The forearm of a milling robot joins the roll reducer to the milling head. Datum: the reducer's output face, z along the roll axis. 60 a year.

- Reducer, z = 0: output 210 across, its rim free down to z = −7; twelve M10 on 130; 10 mm locating pin on 130 at 15°. Still housing ends at z = −7.
- A cable liner, 65 across, is pressed in at this end from inside. An O-ring must keep the reducer's grease in.
- Head, z = 470: bore 178, 5 deep; M10 threads on radius 121 at 45° and 55° either side of both ends of the horizontal; pin on 208 at 50°. Its screws come from the reducer's side, on 20 mm washers.
- Cables and hoses pass through.
- The gauge that sets the roll's zero puts an 8 mm pin 12 deep into the tube's rim, from straight below at z = 10.

At the reducer it sees 2.1 kN m of bending and 1,800 N m of torque; at the head 1.1 kN m. Weight counts at this reach. Chips and mist. It needs a thread for a lifting eye.

Weight and a hollow middle point to an aluminium casting: A356, heat treated to T6, sand cast on one core, then turned at both ends.

The tube tapers from 274 to 218 outside with a 10 mm wall. Stress is low: 2,100,000 / 528,000 = 4 MPa at the wide end and 1,100,000 / 325,000 = 3.4 at the narrow one. Stiffness and sound casting set the wall.

- The 218 end comes from the head's screws. A 20 mm washer on radius 121 reaches in to 111, just clear of the tube.
- The head flange is 268 across and 22 thick, with a 4 mm spigot.
- At the reducer a floor 22 thick takes the liner's bore and the twelve screws, with a recess for the O-ring inside them. A 5 mm recess centres the tube.
- The mouth at the head is 158 wide, so a long key reaches those screws.
- An M20 thread in the flank takes the lifting eye. The bare wall would give it only 10 mm of thread, and the eye's collar, 40 across, would stand 1.5 off the round flank at its edges. So the thread sits in a cast boss, 50 across and 20 proud, faced square to it, and is 30 long. The boss adds 0.1 kg, and the mould parts through it, so it needs no core of its own. The hole opens into the tube, so a plug shuts it against chips and mist when the eye is out.

CAD program (build123d, mm):

```python
"""Forearm tube."""

import math
from collections import namedtuple
from functools import cache
from build123d import *

STOCK = 4  # machining stock on castings
PILOT = 5  # depth of the recess that centres a reducer's output or a motor
PILOT_PLAY = 0.1  # taken off a pilot that centres a flange
CLEAR = {3: 3.4, 4: 4.5, 5: 5.5, 6: 6.6, 8: 9, 10: 11, 12: 13.5, 16: 17.5, 20: 22}  # ISO 273, medium
PITCH = {3: 0.5, 4: 0.7, 5: 0.8, 6: 1, 8: 1.25, 10: 1.5, 12: 1.75, 16: 2, 20: 2.5}
TAP_DRILL = {3: 2.5, 4: 3.3, 5: 4.2, 6: 5, 8: 6.8, 10: 8.5, 12: 10.2, 16: 14, 20: 17.5}
THROUGH = 3  # how far a tap runs past a through hole
EDGE_BREAK = 0.5
GROOVE_DEPTH = 2.3  # in a face, for an O-ring of cord 3
DOWEL = (10, 26)
ZERO_PIN = 8  # at the zero of an axis, the pins of its mastering gauge enter a reamed hole in each of the two links
CENTRE = ((0, 0),)


def polar(r, degrees, at=(0, 0)):
    return (at[0] + r * math.cos(math.radians(degrees)), at[1] + r * math.sin(math.radians(degrees)))


def circle_of(d, count, start=0, at=(0, 0), step=None):
    return tuple(polar(d / 2, start + k * (step or 360 / count), at) for k in range(count))


def corners(w, h, at=(0, 0)):
    return tuple((at[0] + i * w / 2, at[1] + j * h / 2) for i, j in ((1, 1), (-1, 1), (-1, -1), (1, -1)))


def shifted(points, at, turn=0):
    c, s = polar(1, turn)
    return tuple((at[0] + u * c - v * s, at[1] + u * s + v * c) for u, v in points)


Reducer = namedtuple("Reducer", "flange_d body_d out_d length case flange case_bolts case_screw out_bolts out_screw input_d bore input dowel")
ROLL = Reducer(280, 240, 210, 90, (-8, -85), (-25, -45), circle_of(260, 16, 11.25), 10, circle_of(130, 12), 10, 90, 68, (-6, -108), circle_of(130, 1, 15))
ROLL_FACE = 290
TUBE_ROOT_D, TUBE_TIP_D, TUBE_FLANGE_D, TUBE_FLANGE_T, TUBE_WALL, TUBE_FLOOR = 274, 218, 268, 22, 10, 22
ROLL_SLEEVE_D = 65
TUBE_PLUG = (82, 136)  # along the tube, and round it
TUBE_BOSS = (50, 20)  # under the lifting eye: its width, and how far it stands out of the flank
HEAD_ROOT = 760
HEAD_SPIGOT = 178
HEAD_BOLTS = tuple(polar(121, way * angle + half) for half in (0, 180) for way in (1, -1) for angle in (45, 55))
HEAD_DOWEL = circle_of(208, 1, 50)
Facing = namedtuple("Facing", "side level d inner points stock", defaults=(0, CENTRE, STOCK + 1))
Pad = namedtuple("Pad", "side level w h points stock", defaults=(CENTRE, STOCK + 1))
Bore = namedtuple("Bore", "side level d depth inner points lead", defaults=(0, CENTRE, 1))
Rim = namedtuple("Rim", "side level d points arc", defaults=(CENTRE, (0, 360)))  # the broken edge round a face
Keyseat = namedtuple("Keyseat", "side level width depth points")
Drilled = namedtuple("Drilled", "side level d depth points flat", defaults=(False,))
Tapped = namedtuple("Tapped", "side level size depth points fine", defaults=(0,))
Reamed = namedtuple("Reamed", "side level d depth points")
PAD_CORNER = 10
REAM_STOCK, REAM_RUN_OUT = 0.2, 0.5  # the drill before a reamer is so much thinner, and goes so much deeper


def spot(side, level, point=(0, 0), turn=0):
    """A place on a face, with z pointing out of it; turn is counted from the first to the second of the other axes."""
    axis, sign = "XYZ".index(side[1]), 1 if side[0] == "+" else -1

    def spread(pair, along):
        return (*pair[:axis], along, *pair[axis:])

    return Plane(spread(point, level), spread(polar(1, turn), 0), spread((0, 0), sign)).location


def spots(side, level, points, frame=Location()):
    return [frame * spot(side, level, point) for point in points]


def outline(points):
    """A polygon; a third number rounds that corner."""
    area = sum(a[0] * b[1] - a[1] * b[0] for a, b in zip(points, [*points[1:], points[0]]))
    with BuildSketch() as sketch:
        Polygon(*[p[:2] for p in (points if area > 0 else points[::-1])], align=None)
        for u, v, radius in (p for p in points if len(p) > 2):
            fillet(sketch.vertices().sort_by_distance((u, v, 0))[0], radius)
    return sketch.sketch


def turned(profile, place=None):
    """A profile of (radius, z), revolved about z."""
    with BuildPart() as body:
        with BuildSketch(Plane.XZ):
            add(outline(profile))
        revolve(axis=Axis.Z)
    return place * body.part if place else body.part


def slab(axis, span, points, edge=0):
    """An outline on the other two axes, drawn along that axis over span, with rounded edges."""
    side = {"X": "+X", "Y": "-Y", "Z": "+Z"}[axis]
    plane = Plane(spot(side, max(span) if axis == "Y" else min(span)))
    with BuildPart() as body:
        with BuildSketch(plane):
            add(outline(points))
        extrude(amount=abs(span[1] - span[0]))
        if edge:
            ends = body.faces().filter_by(plane)
            fillet([e for face in ends for e in face.edges()], edge)
    return body.part


def rounded(w, h, radius, at=(0, 0), turn=0):
    return [(*p, radius) for p in shifted(corners(w, h), at, turn)]


def tap_pitch(feature):
    return feature.fine or PITCH[feature.size]


def tap_drill(feature):
    return feature.size - feature.fine if feature.fine else TAP_DRILL[feature.size]


def tap_drill_depth(feature):
    return feature.depth + 4.5 * tap_pitch(feature)


def dowel_holes(side, level, points):
    return Reamed(side, level, DOWEL[0], DOWEL[1] / 2, points)


def cutter(f):
    """What one feature takes away, at the origin, with the tool above it."""
    with BuildPart() as cut:
        if isinstance(f, Facing):
            add(turned([(f.inner / 2, 0), (f.d / 2, 0), (f.d / 2, f.stock), (f.inner / 2, f.stock)]))
        elif isinstance(f, Pad):
            add(slab("Z", (0, f.stock), rounded(f.w, f.h, PAD_CORNER)))
        elif isinstance(f, Bore):
            mouth = [(f.d / 2, -f.lead), (f.d / 2 + f.lead, 0)] if f.lead else [(f.d / 2, 0)]
            add(turned([(f.inner / 2, -f.depth), (f.d / 2, -f.depth), *mouth, (f.inner / 2, 0)]))
        elif isinstance(f, Rim):
            with BuildSketch(Plane.XZ.rotated((0, 0, f.arc[0]))):
                add(outline([(f.d / 2 - 2 * EDGE_BREAK, EDGE_BREAK), (f.d / 2 + EDGE_BREAK, -2 * EDGE_BREAK), (f.d / 2 + EDGE_BREAK, EDGE_BREAK)]))
            revolve(axis=Axis.Z, revolution_arc=f.arc[1] - f.arc[0])
        elif isinstance(f, Drilled):
            add(turned([(0, -f.depth - (0 if f.flat else 0.3 * f.d)), (f.d / 2, -f.depth), (f.d / 2, 0), (0, 0)]))
        elif isinstance(f, Reamed):
            core, deep = (f.d - REAM_STOCK) / 2, f.depth + REAM_RUN_OUT
            add(turned([(0, -deep), (core, -deep), (core, -f.depth), (f.d / 2, -f.depth), (f.d / 2, 0), (0, 0)]))
        else:
            core, deep = tap_drill(f) / 2, tap_drill_depth(f)
            add(turned([(0, -deep - 0.6 * core), (core, -deep), (core, -f.depth), (f.size / 2, -f.depth), (f.size / 2, 0), (0, 0)]))
    return cut.part


def cutters(f):
    """What one feature takes away, in its places."""
    if isinstance(f, Keyseat):
        a, b = f.points
        turn = math.degrees(math.atan2(b[1] - a[1], b[0] - a[0]))
        with BuildPart() as seat:
            with BuildSketch(Plane(spot(f.side, f.level, ((a[0] + b[0]) / 2, (a[1] + b[1]) / 2), turn))):
                SlotCenterToCenter(math.dist(a, b), f.width)
            extrude(amount=-f.depth)
        return [seat.part]
    tool = cutter(f).solid()
    return [place * tool for place in spots(f.side, f.level, f.points)]


def machined(blank, features):
    """The blank with its faces and seats cut, then its holes."""
    with BuildPart() as piece:
        add(blank)
        for kinds in ((Facing, Pad), (Bore, Keyseat), Rim, (Drilled, Tapped, Reamed)):
            if tools := [tool for f in features if isinstance(f, kinds) for tool in cutters(f)]:
                add(tools, mode=Mode.SUBTRACT)
    return piece.part


TUBE_LENGTH = HEAD_ROOT - ROLL_FACE
TUBE_NECK = TUBE_LENGTH - TUBE_FLANGE_T


@cache
def tube_outside():
    root, tip, flange = TUBE_ROOT_D / 2, TUBE_TIP_D / 2, TUBE_FLANGE_D / 2
    boss, height = TUBE_BOSS[0] / 2, TUBE_BOSS[1]
    with BuildPart() as body:
        add(turned([(0, -PILOT - 3), (root + 8, -PILOT - 3), (root + 8, 24), (root, 30, 6), (tip, TUBE_NECK - 12), (tip + 0.5, TUBE_NECK - 5), (flange + 3, TUBE_NECK - 2.5),
                    (flange + 3, TUBE_LENGTH + 3), (HEAD_SPIGOT / 2 + 3, TUBE_LENGTH + 3), (HEAD_SPIGOT / 2 + 3, TUBE_LENGTH + 7), (0, TUBE_LENGTH + 7)]))
        add(turned([(0, -height - 6), (boss + 8, -height - 6), (boss, 4 - height), (boss, STOCK), (0, STOCK)], TUBE_PLUG_AT))  # the eye's boss, splayed at its foot
    return body.part


@cache
def tube_room():
    return turned([(0, -60), (29, -60), (29, TUBE_FLOOR + 2), (TUBE_ROOT_D / 2 - TUBE_WALL, TUBE_FLOOR + 2, 16), (TUBE_TIP_D / 2 - TUBE_WALL, TUBE_NECK - 14, 20), (79, TUBE_NECK + 6, 6),
                   (79, TUBE_LENGTH + 60), (0, TUBE_LENGTH + 60)])


TUBE_RING_SEAT = (110, GROOVE_DEPTH)  # O-ring inside the screws
TUBE_SEAT = 152  # faced under their washers
TUBE_TURNING = [
    Facing("-Z", -PILOT, 300),
    Facing("-Z", 32, 300, TUBE_ROOT_D + 10, stock=40),
    Bore("-Z", -PILOT, ROLL.out_d, PILOT),
    Bore("-Z", 0, *TUBE_RING_SEAT, lead=0),
    Bore("-Z", 0, ROLL_SLEEVE_D, TUBE_FLOOR + 1, lead=0),
    Facing("-Z", TUBE_NECK, 300, TUBE_TIP_D + 1),
    Facing("+Z", TUBE_FLOOR, TUBE_SEAT),
    Facing("+Z", TUBE_LENGTH + 4, 300),
    Facing("+Z", TUBE_LENGTH, 300, HEAD_SPIGOT - PILOT_PLAY),
    Facing("+Z", TUBE_NECK - 1, 300, TUBE_FLANGE_D, stock=30),
    Rim("-Z", -PILOT, TUBE_ROOT_D + 10),
    Rim("-Z", TUBE_NECK, TUBE_FLANGE_D),
    Rim("+Z", TUBE_LENGTH, TUBE_FLANGE_D),
]
TUBE_JIG = [Drilled("-Z", 0, CLEAR[10], TUBE_FLOOR + 1, ROLL.out_bolts), Drilled("+Z", TUBE_LENGTH, CLEAR[10], TUBE_FLANGE_T + 1, HEAD_BOLTS),
            dowel_holes("-Z", 0, ROLL.dowel), dowel_holes("+Z", TUBE_LENGTH, HEAD_DOWEL), Reamed("-Y", -TUBE_ROOT_D / 2 - 5, ZERO_PIN, 12, ((0, 10),))]
TUBE_TAPER = math.atan2((TUBE_ROOT_D - TUBE_TIP_D) / 2, TUBE_NECK - 42)
TUBE_PLUG_AT = Rot(0, 0, TUBE_PLUG[1]) * Pos(TUBE_ROOT_D / 2 - (TUBE_PLUG[0] - 30) * math.tan(TUBE_TAPER), 0, TUBE_PLUG[0]) * Rot(0, 90 - math.degrees(TUBE_TAPER), 0) * Pos(0, 0, TUBE_BOSS[1])
TUBE_PLUG_CUTS = [Facing("+Z", 0, TUBE_BOSS[0] + 4), Tapped("+Z", 0, 20, TUBE_BOSS[1] + TUBE_WALL + 2 * THROUGH, CENTRE)]  # for a lifting eye

with BuildPart() as tube:
    add(machined(tube_outside() - tube_room(), TUBE_TURNING + TUBE_JIG))
    for cut in TUBE_PLUG_CUTS:
        add(TUBE_PLUG_AT * cutter(cut), mode=Mode.SUBTRACT)

result = tube.part
```
